- Function: lets an operator set a sliding bridge to the same height again.
- Datum: half-way up the bridge's front edge, a flat steel face 72 high, which reaches 18 toward the fixed post and 10 away from it. The part must stay within this face.
- Fixing points on the bridge: two M3 threads, 31 above and 31 below the datum.
- Travel: the bridge moves 50 mm vertically. At mid-stroke the datum is level with an index line on the fixed post, which lies to one side of the bridge. The line is 13 further back than the bridge's front face.
- Setting: 2 to 3 mm a division is fine enough, because the final height is trimmed under the rotor.
- It carries no load, but is wiped with oily rags.
- Quantity: 80 a year, two for each machine.

All it needs is a flat strip with lasting marks. I cut it from 1.5 mm aluminium sheet, which doesn't rust, and let the same laser engrave and cut it. That needs no printing and no second set-up.

The strip is 18 x 72, so it covers the bridge's edge from top to bottom. Two 3.4 mm holes, 62 apart, take the M3 screws.

The marks run from 25 below the middle to 25 above it, which is exactly the bridge's stroke, and they end short of the screw holes. There are 21 of them, 2.5 apart. Most are 5 long and every fifth is 9, so a height can be counted off without figures. They start at the strip's side edge, which is mounted toward the index line. That line lies 14.5 behind the marks, so the operator must read it with the eye at its height: looking down at only 10° shifts the reading by 2.6, a whole division. At 0.4 wide and 0.3 deep they outlast wiping.

CAD program (FreeCAD, mm):

```python
"""Height scale."""

import FreeCAD as App
import Part
from FreeCAD import Vector

TICK_DEPTH = 0.3
BRIDGE_H = 72
LIFT_DOWN = 45
LIFT_UP = 5
SCALE_W, SCALE_T, SCALE_SCREW_PITCH, SCALE_PITCH, SCALE_TICK_LS = 18, 1.5, 62, 2.5, (5, 9)
CLEAR = {3: 3.4, 4: 4.5, 5: 5.5, 6: 6.6, 8: 9, 10: 11, 12: 13.5, 16: 17.5}


def pair(pitch, middle=0):
    return (middle - pitch / 2, middle + pitch / 2)


SCALE_TICKS = [(k * SCALE_PITCH - (LIFT_UP + LIFT_DOWN) / 2, SCALE_TICK_LS[k % 5 == 0]) for k in range(round((LIFT_UP + LIFT_DOWN) / SCALE_PITCH) + 1)]

strip = Part.makeBox(SCALE_W, BRIDGE_H, SCALE_T, Vector(-SCALE_W / 2, -BRIDGE_H / 2, 0))
holes = [Part.makeCylinder(CLEAR[3] / 2, SCALE_T, Vector(0, y, 0)) for y in pair(SCALE_SCREW_PITCH)]
ticks = [Part.makeBox(length, 0.4, 2 * TICK_DEPTH, Vector(-SCALE_W / 2, y - 0.2, SCALE_T - TICK_DEPTH)) for y, length in SCALE_TICKS]
strip = strip.cut(holes + ticks)

result = strip
Part.show(result)
```
